Three motor leads pass through an aluminium frame, and none may ever touch it. Please design the insulating plate that guides them; we need 600 a year.

The plate lies on a flat pad 58 mm wide. Datum: the pad's face, x across and y up, with y = 0 at 15 mm below the frame's upper end, where another part juts out. The frame's holes are 13 mm across at x = -19, 0 and 19, y = 3. The wall behind them is up to 13 mm deep, as its inner side is round. Each lead is a flat copper strip in a thin sleeve, 8.6 × 2.6 mm overall, lying flat, and comes in square to the pad. Two M4 threads wait at x = ±9.5, y = -6.

The leads carry 76 A at 24 V, and the frame can reach 130 °C. Vibration must not let a strip rub through.

A sleeve alone could chafe on the edge of a drilled hole, so each hole gets a rigid lining. Plate and linings are one moulding in PBT-GF30 V0, which is stiff when hot and resists flame. A simple two-plate mould makes it.

The plate is 54 × 22 × 3 mm. Three collars of 12.8 mm stand on its back and enter the 13 mm holes. They are 13 mm long, because the round bore makes the wall that deep at the outer edge of the outer holes. Their bore is 9.5 mm; the sleeved strip measures 9.0 mm across its corners, so it passes. Both faces of the collars have 1° of draft, which leaves 1.2 mm of wall at the tip.

In front, slots of 11 × 3 mm keep each strip level with 0.2 mm above and below.

The part in build123d (millimetres):

```python
"""Lead plate."""

import math
from build123d import *

MOULD_DRAFT = 1
CLEARANCE = {3: 3.4, 4: 4.5, 5: 5.5, 6: 6.6, 8: 9}
POLE_STEP = 19
LINK_T = 2
LINK_Z = 453
COLLAR_D, COLLAR_BORE, COLLAR_L = 12.8, 9.5, 13  # the lead plate's collars line the frame's holes
PLATE_Z, PLATE_W, PLATE_H, PLATE_T, PLATE_SLOT, PLATE_SCREW_DROP = 451, 54, 22, 3, (11, 3), 6
POLES = [-POLE_STEP, 0, POLE_STEP]
BETWEEN_POLES = [-POLE_STEP / 2, POLE_STEP / 2]


def trace(points):
    """The lines (a, b) and arcs (a, middle, b) of a closed outline. A corner may end in "C", size (a chamfer) or "R", size (a radius)."""
    stops = []
    for before, point, after in zip(points[-1:] + points[:-1], points, points[1:] + points[:1]):
        here = complex(*point[:2])
        if len(point) == 2:
            stops.append([here])
            continue
        back, on = ((complex(*p[:2]) - here) / abs(complex(*p[:2]) - here) for p in (before, after))
        half = math.acos((back / on).real) / 2
        if point[2] == "C":
            stops.append([here + back * point[3], here + on * point[3]])
        else:
            reach, crown = point[3] / math.tan(half), point[3] / math.sin(half) - point[3]
            stops.append([here + back * reach, here + (back + on) / abs(back + on) * crown, here + on * reach])
    runs = [run for stop, after in zip(stops, stops[1:] + stops[:1]) for run in (stop, [stop[-1], after[0]]) if abs(run[0] - run[-1]) > 1e-6]
    return [[(p.real, p.imag) for p in run] for run in runs]


def sketch(points, plane=Plane.XY):
    edges = [Edge.make_line(*run) if len(run) == 2 else Edge.make_three_point_arc(*run) for run in trace(points)]
    return plane * Face(Wire(edges))


def half_section(points):
    """(radius, z) points, to be revolved about Z."""
    return sketch(points, Plane.XZ)


PLATE_EDGE = 3
PLATE_SLOT_RISE = LINK_Z + LINK_T / 2 - PLATE_Z

with BuildPart() as plate:
    with BuildSketch():
        RectangleRounded(PLATE_W, PLATE_H, PLATE_EDGE)
        with Locations(*[(x, PLATE_SLOT_RISE) for x in POLES]):
            SlotOverall(*PLATE_SLOT, mode=Mode.SUBTRACT)
        with Locations(*[(x, -PLATE_SCREW_DROP) for x in BETWEEN_POLES]):
            Circle(CLEARANCE[4] / 2, mode=Mode.SUBTRACT)
    extrude(amount=PLATE_T)
    less = COLLAR_L * math.tan(math.radians(MOULD_DRAFT))
    collar = [(COLLAR_BORE / 2, 0), (COLLAR_D / 2, 0), (COLLAR_D / 2 - less, -COLLAR_L, "C", 0.3), (COLLAR_BORE / 2 + less, -COLLAR_L)]
    with Locations(*[(x, PLATE_SLOT_RISE) for x in POLES]):
        add(Solid.revolve(half_section(collar), 360, Axis.Z))

result = plate.part
```
